Two ring magnets turn with a motor shaft: one drives a tachogenerator, the other switches Hall sensors. I need the hub that carries both. z = 0 is its front end, 0.6 behind a lock nut.

The shaft is 12, with a flat 5.5 from the axis, centred at z = 4, for an M4 x 5 set screw. The tachogenerator magnet is 33 x 24 bore x 8 long, at z = 8 to 16, put on from the front. The Hall magnet is 31 x 18 bore x 4 long, at z = 21 to 25, put on from behind. Each has a flat in its bore, 11 and 8 from the axis. Both must face the same way as the shaft's flat, or the signals won't line up. The sensor board stands at z = 26, and the first magnet's field mustn't disturb it. A stator with a 34 bore slides over everything from behind. 2,000 rpm, hardly any load, 3,000 a year.

Soft steel suits this: it closes the flux behind the tachogenerator magnet and can screen the sensors. I turn the hub from 11SMnPb30 in one piece, 25 long.

The front seat is 23.94 across and runs from the end to z = 16, where a 27 shoulder stops the first magnet. The rear seat is 17.94. Between them stands a disc 2 thick and 32 across. It keeps the first magnet's stray field from the sensors, is the stop for the second magnet, and still passes the stator's 34 bore with 1 mm all round.

Both seats have a flat cut 1 deep, on the side of the set screw. Flats and thread are cut in one set-up, so both magnets stand in line with the shaft's flat without adjusting. The screw goes in at z = 4, ahead of the magnet, and its end at radius 10.5 lies just below the hub's flat.

The part in CadQuery (millimetres):

```python
"""Tacho hub."""

import cadquery as cq

LEAD = 0.5  # lead-in chamfer
SPIGOT_PLAY = 0.06  # on the diameter, off the spigot
GLUE_PLAY = 0.06
TACHO_HUB_D = 24
TACHO_COLLAR_L = 8
TACHO_SHIELD = (19, 21)
TACHO_MAGNET, HALL_MAGNET = (33, 24, 8), (31, 18, 4)  # outside, bore, length
MAGNET_FLAT = 1
TACHO_SEAT_D = 12


def spigot(seat_d, tip, root, outer):
    """Contour of a spigot, from its lead-in to the rim of its shoulder."""
    r, way = (seat_d - SPIGOT_PLAY) / 2, 1 if root > tip else -1
    return [(r - LEAD, tip), (r, tip + way * LEAD), (r, root), (outer / 2, root)]


TACHO_HUB_L = TACHO_SHIELD[1] + HALL_MAGNET[2]
TACHO_SHIELD_D = 32
TACHO_HUB_FRONT = [*spigot(TACHO_HUB_D, 0, TACHO_COLLAR_L + TACHO_MAGNET[2], 27), (13.5, TACHO_SHIELD[0]), (TACHO_SHIELD_D / 2, TACHO_SHIELD[0])]
TACHO_HUB_REAR = spigot(HALL_MAGNET[1], TACHO_HUB_L, TACHO_SHIELD[1], TACHO_SHIELD_D)
TACHO_HUB_BORE = [(TACHO_SEAT_D / 2, TACHO_HUB_L), (TACHO_SEAT_D / 2, LEAD), (TACHO_SEAT_D / 2 + LEAD, 0)]
TACHO_HUB_FLATS = [((TACHO_HUB_D - GLUE_PLAY) / 2 - MAGNET_FLAT, 0, TACHO_COLLAR_L + TACHO_MAGNET[2]), ((HALL_MAGNET[1] - GLUE_PLAY) / 2 - MAGNET_FLAT, TACHO_SHIELD[1], TACHO_HUB_L)]

hub = (
    cq.Workplane("XZ")
    .polyline([*TACHO_HUB_FRONT, *TACHO_HUB_REAR[::-1], *TACHO_HUB_BORE])
    .close()
    .revolve(360, (0, 0, 0), (0, 1, 0))
)

# radial screw hole, through the +Y wall only
hub = hub.cut(cq.Workplane("XZ", origin=(0, 0, TACHO_COLLAR_L / 2)).circle(2).extrude(-TACHO_HUB_D))

for r, start, end in TACHO_HUB_FLATS:
    flat = cq.Workplane("XY", origin=(0, r, start)).box(
        TACHO_HUB_D, 2 * MAGNET_FLAT, end - start, centered=(True, False, False)
    )
    hub = hub.cut(flat)

result = hub
```
